Behind a mains-powered drive board, whose bus can reach 425 V, lies an earthed metal heat sink only 6 mm away. This part keeps solder joints, clippings and a bent lead from bridging that gap. Measured from the controller's front and its panel's lower edge, the board covers depths 1.8 to 172 mm and heights 9 to 271 mm. Nine posts, 5.5 mm across flats, pass at depths 36, 122 and 165, each at heights 16, 140 and 264. A power module of 31 x 52.5 mm, centred at depth 103 and height 78, must touch the metal. A screw ledge, raised 1.1 mm, fills the first 13.2 mm of depth and leaves 4.9 mm to the board, where distance alone must insulate, and a resistor begins at 185 mm. Each controller has one, so 800 a year.

The barrier has to be thin, tough and flat, with openings only where metal must touch metal. Polycarbonate film of 0.5 mm insulates, resists piercing by a lead's end, and takes a small part of the 6 mm gap. A steel-rule die cuts the outline and all openings in one stroke. It is glued to the heat sink's ribs.

The sheet is 168 x 270 mm. It passes the board's edge by 4 mm above and below and by 10 mm behind, which lengthens the path round the edge, and it stops 2.8 mm before the resistor. In front it starts 1 mm behind the ledge so that it lies flat. The sockets' tails over that ledge must therefore be kept short: 1.5 mm at most below the board, which leaves 3.4 mm of air, where a circuit on 230 V mains needs 3 mm to earthed metal.

The post holes are 8 mm, which clears the hexagons' corners. The module's window is 32 x 53.5 mm, 0.5 mm larger all round, so no film can creep under its base and block the heat.

The part in CadQuery (millimetres):

```python
"""Insulating sheet. x is the depth from the controller's front, y the height with its sign reversed; z runs from the heat sink's ribs toward the board."""

import cadquery as cq

LEAD = 0.5  # corner radius of the module's window
SHEET = 1.21
PORT_L = 12
POST_YS = (36, 122)
REAR_POST_Y = 165
POST_HEIGHTS = (16, 140, 264)
FILM_T = 0.5
BOARD_HEIGHTS = (9, 271)
POWER_BACK = 172
MODULE_AT = (103, 78)
MODULE_SIZE = (31, 52.5, 5.6)
STACKS = [(y, z) for y in POST_YS for z in POST_HEIGHTS]
REAR_POSTS = [(REAR_POST_Y, z) for z in POST_HEIGHTS]


def flipped(points):
    return [(y, -z) for y, z in points]


sheet = (
    cq.Workplane("XY")
    .box(POWER_BACK - PORT_L + 8, BOARD_HEIGHTS[1] - BOARD_HEIGHTS[0] + 8, FILM_T, centered=False)
    .edges("|Z")
    .fillet(2)
    .translate((SHEET + PORT_L + 1, -BOARD_HEIGHTS[1] - 4, 0))
)
post_holes = cq.Workplane("XY").pushPoints(flipped(STACKS + REAR_POSTS)).circle(4).extrude(FILM_T)
window = (
    cq.Workplane("XY")
    .pushPoints(flipped([MODULE_AT]))
    .rect(MODULE_SIZE[0] + 1, MODULE_SIZE[1] + 1)
    .extrude(FILM_T)
    .edges("|Z")
    .fillet(LEAD)
)

result = sheet.cut(post_holes).cut(window)
```
